A transport robot has an upright wall at each end of its frame, and we want the same part at both. x runs across from the centreline, seen from outside; heights are from the ground.

In front it carries a 0.3 kg camera on two M4 screws at x ±60, z 277, whose lead goes in at x -106 through a 25 mm grommet hole. At the rear it carries a loudspeaker: 54 mm opening centred at z 262, four M4 screws on a 56 mm square. Both ends have a light band with M4 fixings at x ±134, z 204, and three leads through 20 mm grommet holes at z 174, x -120, -90 and 120.

It stands on a steel plate whose top is at z 159. The cover passes over at z 348, and a scanner bracket begins at x 175. Dry indoor use; 400 a year.

With loads this light, the wall mainly has to stay flat and hold everything in the right place. I use 2 mm S235, laser-cut, with both upright edges bent inward by 16 mm as stiffeners.

It is 300 mm wide, short of the scanner bracket, and ends at z 302. That backs the loudspeaker's 70 mm frame, which reaches z 297, and stays 46 mm under the cover. Each wall has the holes for both camera and loudspeaker. The unused ones cost only seconds of cutting and save a second part number.

The camera's screws pass through 4.5 mm holes from inside. The loudspeaker gets clinch nuts and the light band pressed standoffs, because 2 mm of steel holds too few turns of an M4 thread. Three tabs on the lower edge locate the wall in the floor plate for welding.

CAD program (FreeCAD, mm):

```python
"""End wall. x across the robot, y up, z outward. It takes the camera in front and the loudspeaker behind."""

import FreeCAD as App
import Part
from FreeCAD import Vector

EYE_Z = 277
BAND_SCREW_Z = 204
END_BAND_SCREWS = (-134, 134)
FLOOR_T = 4
THIN = 2
CLINCH_HOLE = 5.4
STANDOFF_HOLE = 7.1
TAB = 20
TAB_SHORT = 0.5
END_TABS = (-60, 0, 60)
FLOOR_Z = 155
FLOOR_TOP = FLOOR_Z + FLOOR_T
END_WALL_TOP = 302
END_WALL_W = 300
WALL_LIP = 16
WALL_GROMMET = (20, 15)
CAMERA_GROMMET = (25, 19)
GROMMET_Z = 174
SONAR_LEAD = 120
END_LEAD = -90
CAMERA_LEAD = -106
CAMERA_SCREW_X = 60
SPEAKER, SPEAKER_HOLES, SPEAKER_Z = (70, 54, 30), 56, 262  # frame, opening, depth
CLEAR = {3: 3.4, 4: 4.5, 5: 5.5, 6: 6.6, 8: 9, 10: 11}  # ISO 273, medium


def grid(x, y):
    return [(i * x / 2, j * y / 2) for i in (-1, 1) for j in (-1, 1)]


END_LEADS = [(x, GROMMET_Z) for x in (-SONAR_LEAD, SONAR_LEAD, END_LEAD)]


def rounded_block(width, top, r):
    """A block from the lips' ends up to z = top, its two long upper edges rounded with radius r."""
    block = Part.makeBox(width, END_WALL_TOP - FLOOR_TOP, top + WALL_LIP, Vector(-width / 2, FLOOR_TOP, -WALL_LIP))
    edges = [e for e in block.Edges
             if abs(e.CenterOfMass.z - top) < 1e-6 and abs(abs(e.CenterOfMass.x) - width / 2) < 1e-6]
    return block.makeFillet(r, edges)


def wall_tabs(places):
    length = FLOOR_T - TAB_SHORT
    return [Part.makeBox(TAB, length, THIN, Vector(x - TAB / 2, FLOOR_TOP - length, -THIN)) for x in places]


def holes(places, diameter):
    return [Part.makeCylinder(diameter / 2, THIN + 2, Vector(x, y, -THIN - 1)) for x, y in places]


# sheet bent with inner radius THIN
wall = rounded_block(END_WALL_W, 0, 2 * THIN).cut(rounded_block(END_WALL_W - 2 * THIN, -THIN, THIN))
wall = wall.multiFuse(wall_tabs(END_TABS)).removeSplitter()

cutters = holes([(0, SPEAKER_Z)], SPEAKER[1])
cutters += holes([(x, SPEAKER_Z + y) for x, y in grid(SPEAKER_HOLES, SPEAKER_HOLES)], CLINCH_HOLE)
cutters += holes([(x, BAND_SCREW_Z) for x in END_BAND_SCREWS], STANDOFF_HOLE)
cutters += holes([(-CAMERA_SCREW_X, EYE_Z), (CAMERA_SCREW_X, EYE_Z)], CLEAR[4])
cutters += holes(END_LEADS, WALL_GROMMET[0])
cutters += holes([(CAMERA_LEAD, EYE_Z)], CAMERA_GROMMET[0])

result = wall.cut(cutters)
Part.show(result)
```
